One fixed half of a drone's V-tail, 60 a year, holds a moving surface and the servo that drives it. Measured aft from the root's leading edge and outward from the boom's axis, the panel's place runs from 22 to 385 mm out, with the whole tail's chord 169 mm at the root and 85 at the tip. It slides on two 8 mm tubes, 44 and 96 mm aft, that reach 133 and 68 mm out. The hinge line goes from 113 mm aft at the root to 139 at the tip, with 2.5 mm hinge shanks at 45, 180 and 310 out; the servo measures 30 x 29 x 10 mm, 40 across its lugs, and has a cover of 54 x 48 x 0.8 mm on four 2.2 mm tapping screws, 45 x 39 mm apart, with its output 48 mm ahead of the hinge at 120 out and a lead that enters at the root. Air load at 25 m/s is about 18 N, centred 180 mm out.

A thin shell with tube bores, a servo bay and hinge seats inside would be many glued pieces in wood. Sintered PA12 makes it one, then filled and painted.

The section is symmetric and 10 percent thick. Walls are 1 mm, with solid nylon round the tubes, the servo and the hinge shanks and along the rear face. The front tube carries the root's bending, 18 N x 158 mm = 2.8 N m. Beyond its end a 1.2 mm web ties the two faces together almost to the tip.

The servo lies in a pocket from one face, under a recess for a cover of 54 x 48 mm. Loose powder has to leave every hollow: a 6 mm hole joins the outer bay to the servo's pocket, and two 9 mm holes open the root, one of them also for the lead. The rear face stands 0.75 mm ahead of the hinge axis.

The part in build123d (millimetres):

```python
"""Tail panel right.

x points forward, with the root's leading edge at x = -451; y = 0 is the boom's axis.
Drawn as the left panel and mirrored at the end, so that it runs out towards -y; the servo's pocket opens towards -z."""

import math
from functools import cache
from build123d import *

SIDES = (1, -1)  # left, right
CORNERS = [(fore, side) for side in SIDES for fore in (1, -1)]
BOND = 0.1  # glue line
UP = (Align.CENTER, Align.CENTER, Align.MIN)
DOWN = (Align.CENTER, Align.CENTER, Align.MAX)
PILOT = 1.7  # for 2.2 tapping screws
HINGE_GAP, HINGE_D, HINGE_L = 0.75, 2.5, 14
SERVO, SERVO_MID = (30, 29, 10), (-7, -18)  # thin wing servo; its middle, from where the arm crosses the output
SERVO_FACE = SERVO[2] / 2
COVER, COVER_MID, COVER_SCREWS = (54, 48, 0.8), (-7, -14.5), (45, 39)
FIN_THICK = 0.1
FIN_WALL = 1
FIN = ((22, -451, -620), (385, -535, -620))  # span, leading edge, trailing edge
FIN_WEB, FIN_WEB_T = ((-514, 130), (-557, 368)), 1.2  # shear web beyond the spar
FLAP_CHORD = (56, 30)
FLAP_LINK, FLAP_REACH, FLAP_HINGES = 120, 48, (-75, 60, 190)
FIN_ROD_D, FIN_RODS, FIN_ROD_START, FIN_WIRE_X = 8, ((-495, 125), (-547, 60)), 8, -522  # x and length
ALONG_X = Rot(0, 90, 0)
ALONG_Y = Rot(-90, 0, 0)
FLAP_SLOPE = (FLAP_CHORD[0] - FLAP_CHORD[1]) / (FIN[1][0] - FIN[0][0])


def edges_at(plan, span):
    """Leading and trailing edge of a straight-tapered panel."""
    (a, *inner), (b, *outer) = plan
    return [p + (q - p) * (span - a) / (b - a) for p, q in zip(inner, outer)]


def flap_hinge(side=1):
    """In the tail panel, at the pushrod: y lies along the hinge line."""
    x = FIN[0][2] + FLAP_CHORD[0] - FLAP_SLOPE * (FLAP_LINK - FIN[0][0])
    return Pos(x, side * FLAP_LINK, 0) * Rot(0, 0, side * math.degrees(math.atan(FLAP_SLOPE)))


def grid(pitch, middle=(0, 0)):
    return [(middle[0] + i * pitch[0] / 2, middle[1] + j * pitch[1] / 2) for i, j in CORNERS]


def servo_room():
    """Pocket for servo, lugs, arm and lead, with the pilots of the cover's screws."""
    with BuildPart() as room:
        with BuildSketch(Plane.XY.offset(SERVO_FACE + BOND)):
            for y, size in ((SERVO_MID[1], (SERVO[0] + 0.6, SERVO[1] + 0.6)), (-9, (SERVO[0] + 10.6, 2.2)),
                            (-1, (SERVO[0] - 4, 8)), (-36, (10, 14))):
                with Locations((SERVO_MID[0], y)):
                    Rectangle(*size)
        extrude(amount=-SERVO[2] - BOND)
        with Locations(*[(x, y, 2.5) for x, y in grid(COVER_SCREWS, COVER_MID)]):
            Cylinder(PILOT / 2, 10, align=DOWN)
    return room.part


def fin_section(span, inset=0, back=1):
    """Symmetric four-digit section; with an inset, the room inside it, as far back as that share of the chord."""
    front, rear = edges_at(FIN, span)
    chord = front - rear
    points = []
    for u in (back * share for share in (0.04, 0.1, 0.2, 0.35, 0.55, 0.78, 1)):
        half = 5 * FIN_THICK * chord * (0.2969 * u ** 0.5 - 0.126 * u - 0.3516 * u ** 2 + 0.2843 * u ** 3 - 0.1036 * u ** 4)
        points.append((front - u * chord - inset * (1 - u) ** 8, half + 0.45 * u - inset))
    with BuildSketch(Plane.XZ.offset(-span)) as sketch:
        with BuildLine():
            Spline(*points[::-1], (front - 1.5 * inset, 0), *[(x, -z) for x, z in points])
            Line(points[-1], (points[-1][0], -points[-1][1]))
        make_face()
    return sketch.sketch


@cache
def fin_body(start, end, inset=0, back=1):
    with BuildPart() as body:
        loft([fin_section(span, inset, back) for span in (start, end)], ruled=True)
    return body.part


@cache
def make_tail_panel_left():
    root, tip = FIN[0][0], FIN[1][0]
    servo = flap_hinge() * Pos(FLAP_REACH, 0, 0)
    with BuildPart() as room:
        add(fin_body(root + 2, tip - 2, FIN_WALL, 0.62))
        with Locations(servo * Pos(*COVER_MID)):
            Box(COVER[0] + 3, COVER[1] + 3, 30, mode=Mode.SUBTRACT)
        for x, length in FIN_RODS:
            with Locations((x, FIN_ROD_START + length / 2, 0)):
                Box(FIN_ROD_D + 2.4, length + 4, 30, mode=Mode.SUBTRACT)
        with Locations((FIN_RODS[1][0] - 10, FIN_ROD_START + FIN_RODS[1][1] / 2, 0)):  # solid behind the rear rod
            Box(20, FIN_RODS[1][1] + 4, 30, mode=Mode.SUBTRACT)
        with Locations(*[flap_hinge() * Pos(0, y, 0) for y in FLAP_HINGES]):
            Box(2 * HINGE_L, 6, 30, mode=Mode.SUBTRACT)
        with BuildSketch():
            Polygon(*[(x + FIN_WEB_T, y) for x, y in FIN_WEB], *FIN_WEB[::-1], align=None)
        extrude(amount=15, both=True, mode=Mode.SUBTRACT)
    with BuildPart() as part:
        add(fin_body(root, tip))
        split(bisect_by=Plane(flap_hinge() * Pos(HINGE_GAP, 0, 0) * ALONG_X))
        add(room.part, mode=Mode.SUBTRACT)
        with BuildSketch(Plane(servo * Pos(*COVER_MID, -SERVO_FACE))):
            RectangleRounded(COVER[0] + 0.6, COVER[1] + 0.6, 4)
        extrude(amount=-5, mode=Mode.SUBTRACT)
        with Locations(servo):
            add(servo_room(), mode=Mode.SUBTRACT)
        with Locations(servo * Pos(SERVO_MID[0], 8, 0) * ALONG_Y):  # lets the powder out of the outer bay
            Cylinder(3, 14, mode=Mode.SUBTRACT)
        for x, length in FIN_RODS:
            with Locations(Pos(x, FIN_ROD_START, 0) * ALONG_Y):
                Cylinder(FIN_ROD_D / 2 + BOND, length + 0.5, align=UP, mode=Mode.SUBTRACT)
        with Locations(*[Pos(x, root, 0) * ALONG_Y for x in (FIN_WIRE_X, FIN_RODS[0][0] + 16)]):
            Cylinder(4.5, 8, mode=Mode.SUBTRACT)
        with Locations(*[flap_hinge() * Pos(0, y, 0) * ALONG_X for y in FLAP_HINGES]):
            Hole(HINGE_D / 2 + 0.05, HINGE_L + 1)
    return part.part


piece = make_tail_panel_left()

with BuildPart() as part:
    add(piece)
    mirror(about=Plane.XZ, mode=Mode.REPLACE)

result = part.part
```
